- Part of a belt and worm drive that aims a camera head: it carries the stepper motor, and keeps the worm's outer bearing in its seat.
- Datum: the worm's axis, on the end face of the bearing block.
- The block's face spans x −12 to 24 and y −15 to 15, with M4 threads at x = 18, y = ±8.
- A shim of 13 × 19 mm lies on the bearing and pushes outward with up to 530 N. The 8 mm worm shaft passes out through it.
- Motor: NEMA 17, 0.39 kg, axis at x = 0, y = 48.6; M3 threads 31 mm square, 4.5 mm deep, pilot 22 mm.
- The endless belt must be slipped on and tightened; it pulls with about 150 N, 15.5 mm from the block's face.
- The worm's pulley starts 4 mm from the block's face.
- Yearly need: 300.

The bearing thrust decides the material. Both screws lie 18 mm to one side of the worm, so 530 N bends the plate there with 9.5 N·m. I count only the 29 mm of plate that lie on the block, less two 4.5 mm holes: 9,540 / (20 × 3² / 6) = 318 MPa. S355 takes that at 3 mm. Soft aluminium sheet, at about 195 MPa, would yield. A thicker plate would eat into the 1 mm left before the pulley. The belt's pull adds little: 150 N × 14 mm, to the middle of the plate, is 2.1 N·m.

The plate is flat and laser-cut, then zinc-plated. A 16 mm hole clears the shaft and still overlaps the shim by 1.5 mm all round.

The motor's four screw holes and its pilot hole are slots along the line between the shafts. They let the motor move 1.5 mm either way, inward to slip the belt on and outward to tighten it. The pilot slot, 22.4 mm wide, keeps the motor in line while it slides.

The model, in CadQuery:

```python
"""Motor plate. Its y runs from the worm to the motor; the slots tighten the belt.

The worm's axis is at x = 38, y = 15. z runs inward from the outer face, and the block's face is at z = 3.
"""

import cadquery as cq

CLEAR = {3: 3.4, 4: 4.5, 5: 5.5, 6: 6.6}


def grid(xs, ys):
    return [(x, y) for x in xs for y in ys]


WORM_M = 1
WORM_D = 16
WHEEL_TEETH = 60
WORM_Z = 15
WORM_X = (WORM_M * WHEEL_TEETH + WORM_D) / 2
WORM_BLOCK = (36, 54, 30)
BLOCK_X = 26
PLATE_SCREWS = grid((56,), (7, 23))
PLATE_T = 3
BELT_SPAN = 48.58
STEPPER_Z = WORM_Z + BELT_SPAN
STEPPER_PILOT = 22
STEPPER_SCREWS = grid((WORM_X - 15.5, WORM_X + 15.5), (STEPPER_Z - 15.5, STEPPER_Z + 15.5))


plate = (
    cq.Workplane("XY")
    .polyline([
        (BLOCK_X - 1, 1),
        (BLOCK_X + WORM_BLOCK[0], 1),
        (BLOCK_X + WORM_BLOCK[0], STEPPER_Z + 23),
        (WORM_X - 22, STEPPER_Z + 23),
        (WORM_X - 22, STEPPER_Z - 24),
        (BLOCK_X - 1, 30),
    ])
    .close()
    .extrude(PLATE_T)
    .edges("|Z and (not <Y)").fillet(3)
    .edges("|Z and <Y").fillet(2)
    .faces(">Z").workplane(origin=(0, 0, 0))
    .pushPoints(STEPPER_SCREWS).slot2D(3 + CLEAR[3], CLEAR[3], 90).cutThruAll()
    .pushPoints([(WORM_X, STEPPER_Z)]).slot2D(3 + STEPPER_PILOT + 0.4, STEPPER_PILOT + 0.4, 90).cutThruAll()
    .pushPoints([(WORM_X, WORM_Z)]).hole(16)
    .pushPoints(PLATE_SCREWS).hole(CLEAR[4])
)

result = plate
```
